A drone motor's shaft joins the rotor to its propeller and runs in two ball bearings. Heights are in mm above the motor's mounting face.

- The bearings have 4 mm bores and sit at 0.6–4.6 and 7.6–11.6. Their inner rings must not be pressed. A 0.3 mm shim lies on the upper one.
- An M2 screw and washer close the lower end. They hold the rotor with 0.1 mm of end float and come out for bearing changes.
- The aluminium rotor hub has a 5.5 mm bore from 12.7 to 17 and stays on for good.
- The propeller, with a 5.1 mm bore, sits at 17–26. An M5 x 0.8 lock nut, 6.3 mm high, clamps it.
- The rotor turns anticlockwise seen from above, and the nut must tighten in flight.
- Thrust is 11 N upward, torque up to 0.125 N m, speed 25,000 rpm.
- 2,000 a year.

One collar, 7 mm across and 0.8 mm thick, settles both directions: the hub is pressed down to it from above, and its underside rests on the shim. The hub seat is 5.53 mm, an interference of 0.03 mm. That grips with roughly 2 N m, far above the motor's 0.125 N m.

The journal is ground to 3.99 mm, so it slips through both inner rings by hand. It ends at 0.5 mm, 0.1 mm below the lower bearing. The end washer therefore seats on steel, and its screw can't load the balls. The M2 thread is 6 mm deep and leaves a 1 mm wall.

Above the hub the shaft is 5 mm, and it ends flush with the nut. The M5 thread starts 3 mm below the top of the propeller, so the nut always clamps. An anticlockwise rotor tightens a right-hand thread. Stainless 420 is turned, hardened and then ground at the journal.

The part in CadQuery (millimetres):

```python
"""Right-hand shaft. Both hands have this shape; they differ in the M5 thread."""

import cadquery as cq

TUBE_TOP = 11.6
BEARING_BORE = 4
BEARING_W = 4
BEARING_Z = (0.6, TUBE_TOP - BEARING_W)
SEAT_Z = 17
SHIM_T = 0.3
COLLAR_D, COLLAR_H, BELL_BORE, PRESS = 7, 0.8, 5.5, 0.03
COLLAR_Z = TUBE_TOP + SHIM_T
JOURNAL_D = BEARING_BORE - 0.01  # ground to slip through the inner rings by hand
END_FLOAT = 0.1  # the end washer seats on the shaft, so its screw never loads the balls
SHAFT_FOOT = BEARING_Z[0] - END_FLOAT
PROP_SHAFT_D = 5
SHAFT_TIP = 0.5
END_THREAD = 6  # depth of the M2 for the end screw
NUT_H = 6.3
HUB_H = 9
SHAFT_TOP = SEAT_Z + HUB_H + NUT_H  # flush with the nut, through its nylon ring


def section(points):
    """Half section (radius, z) of a round piece."""
    return cq.Workplane("XZ").polyline(points).close()


hub_z, seat, stub, lead = COLLAR_Z + COLLAR_H, (BELL_BORE + PRESS) / 2, PROP_SHAFT_D / 2, 0.3
shaft = section([(0, SHAFT_FOOT), (JOURNAL_D / 2 - lead, SHAFT_FOOT), (JOURNAL_D / 2, SHAFT_FOOT + lead), (JOURNAL_D / 2, COLLAR_Z),
                 (COLLAR_D / 2, COLLAR_Z), (COLLAR_D / 2, hub_z), (seat, hub_z), (seat, SEAT_Z - 0.8), (stub, SEAT_Z - 0.2),
                 (stub, SHAFT_TOP - SHAFT_TIP), (stub - SHAFT_TIP, SHAFT_TOP), (0, SHAFT_TOP)]).revolve(360, (0, 0, 0), (0, 1, 0))
end_hole = cq.Workplane("XY", origin=(0, 0, SHAFT_FOOT)).circle(1).extrude(END_THREAD)

result = shaft.cut(end_hole)
```
